- Driven gear of a 30:1 worm stage that moves a small floor robot.
- Worm: nylon, one start, module 0.5, 20° pressure angle, 6 mm pitch diameter. Its axis is level, 10.5 mm from the wheel's upright shaft.
- Heights are from the worm's axis. The steel shaft has a collar 3.5 mm across from −2.3 to −1.5. Above it is a knurled seat of 2.4 mm, 5 mm long.
- A fixed bearing neck, 4.6 mm inside and 7.4 mm outside at its end, ends at −2.55, below the collar. The wheel's hub lands on it if the shaft sinks; the hub of a pinion lower on the shaft stops it after a rise of 0.25. The gearbox roof is at +4.35 and must not be rubbed.
- Shaft torque: 11 mN·m running, 42 mN·m at stall; 250 rpm, greased.
- 200,000 a year.

A 30:1 ratio from one start needs 30 teeth. At module 0.5 the pitch diameter is 15 mm, which fits the 10.5 mm centres. Acetal slides well on the nylon worm.

The teeth are straight and 3 mm wide, so the wheel draws straight out of its mould. The price is that they touch the worm in a small patch; wear has to be tested. At stall the tooth force is 42/7.5 = 5.6 N, about 10 MPa of bending if the whole width shares it.

The bore is 2.34 mm for a press on the 2.4 mm seat, with a lead-in. A recess in the lower hub takes the collar, so pressing stops at a fixed height. That hub ends level with the collar's underside, 0.25 mm above the neck.

The upper hub lengthens the grip and carries the gate. It ends 1 mm under the roof, so the gate's mark cannot rub. Between hub and rim the wheel is thinned to a 1.6 mm web for even cooling.

CAD program (CadQuery, mm):

```python
"""Worm wheel. Here z = 0 is the floor, and the worm's axis lies at Z_MOTOR = 36.15.
Its upper hub, which bears the gate, stands clear of the gearbox roof: the pinion's hub stops the shaft from rising further than END_PLAY."""

import math
import cadquery as cq

THIN = 1.2
LEAD_IN = 0.3
SIDES = (-1, 1)
Z_CASE = 22.2
NECK_L = 11.4
END_PLAY = 0.25
TIGHT = 0.06
SEAT_D = 2.4
COLLAR_D = 3.5
COLLAR_T = 0.8
MODULE = 0.5
PRESSURE_ANGLE = 20
WORM_WHEEL_TEETH = 30
WORM_WHEEL_W = 3
GATE_ROOM = 1
Z_NECK = Z_CASE + NECK_L
Z_COLLAR = Z_NECK + END_PLAY + COLLAR_T
Z_MOTOR = Z_COLLAR + WORM_WHEEL_W / 2
Z_GEAR_ROOF = 41.7


def polar(r, angle):
    return r * math.cos(math.radians(angle)), r * math.sin(math.radians(angle))


def lean(height, angle):
    return abs(height) * math.tan(math.radians(angle))


def turned(*outline):
    """An outline of (r, z) turned about z."""
    return cq.Workplane("XZ").polyline(outline).close().revolve(360, (0, 0), (0, 1))


def post(d, z0, z1, angle):
    """A post or core pin, d across at z0 and narrowing toward z1."""
    return turned((0, z0), (d / 2, z0), (d / 2 - lean(z1 - z0, angle), z1), (0, z1))


def flank(module, teeth, thickness, r):
    """Half the angle that an involute tooth takes up at radius r."""
    involute = lambda a: math.tan(a) - a
    pitch, angle = module * teeth / 2, math.radians(PRESSURE_ANGLE)
    return math.degrees(thickness / (2 * pitch) + involute(angle) - involute(math.acos(min(1, pitch * math.cos(angle) / r))))


def spur_plan(plane, teeth, backlash):
    """Involute teeth, the first on +x."""
    pitch = MODULE * teeth / 2
    root, mid, tip = pitch - 1.25 * MODULE, pitch - 0.2 * MODULE, pitch + MODULE
    half = lambda r: flank(MODULE, teeth, math.pi * MODULE / 2 - backlash, r)
    plan = plane.moveTo(*polar(root, -half(root)))
    for k in range(teeth):
        at = 360 * k / teeth
        if k:
            plan = plan.lineTo(*polar(root, at - half(root)))
        plan = (
            plan.threePointArc(polar(mid, at - half(mid)), polar(tip, at - half(tip)))
            .lineTo(*polar(tip, at + half(tip)))
            .threePointArc(polar(mid, at + half(mid)), polar(root, at + half(root)))
        )
    return plan.close()


def collar_bore(face, end):
    """For a wheel in the middle of a shaft: a recess whose floor at face stops on the collar, a lead-in and the bore."""
    r, recess = (SEAT_D - TIGHT) / 2, COLLAR_D / 2 + 0.15
    return turned((0, face - 1), (recess, face - 1), (recess, face), (r + LEAD_IN, face), (r, face + LEAD_IN), (r, end), (0, end))


half = WORM_WHEEL_W / 2
wheel = (
    spur_plan(cq.Workplane("XY", origin=(0, 0, Z_MOTOR - half)), WORM_WHEEL_TEETH, 0.1)
    .extrude(WORM_WHEEL_W)
    .union(post(6.2, Z_COLLAR, Z_NECK + END_PLAY, 1))
    .union(post(5.4, Z_MOTOR + half, Z_GEAR_ROOF - THIN - GATE_ROOM, 1))
)
for s in SIDES:  # thinned to a web
    wheel = wheel.cut(turned((3.3, Z_MOTOR + s * half), (5.4, Z_MOTOR + s * half), (5.3, Z_MOTOR + s * 0.8), (3.4, Z_MOTOR + s * 0.8)))
wheel = wheel.cut(collar_bore(Z_COLLAR, Z_GEAR_ROOF))

result = wheel
```
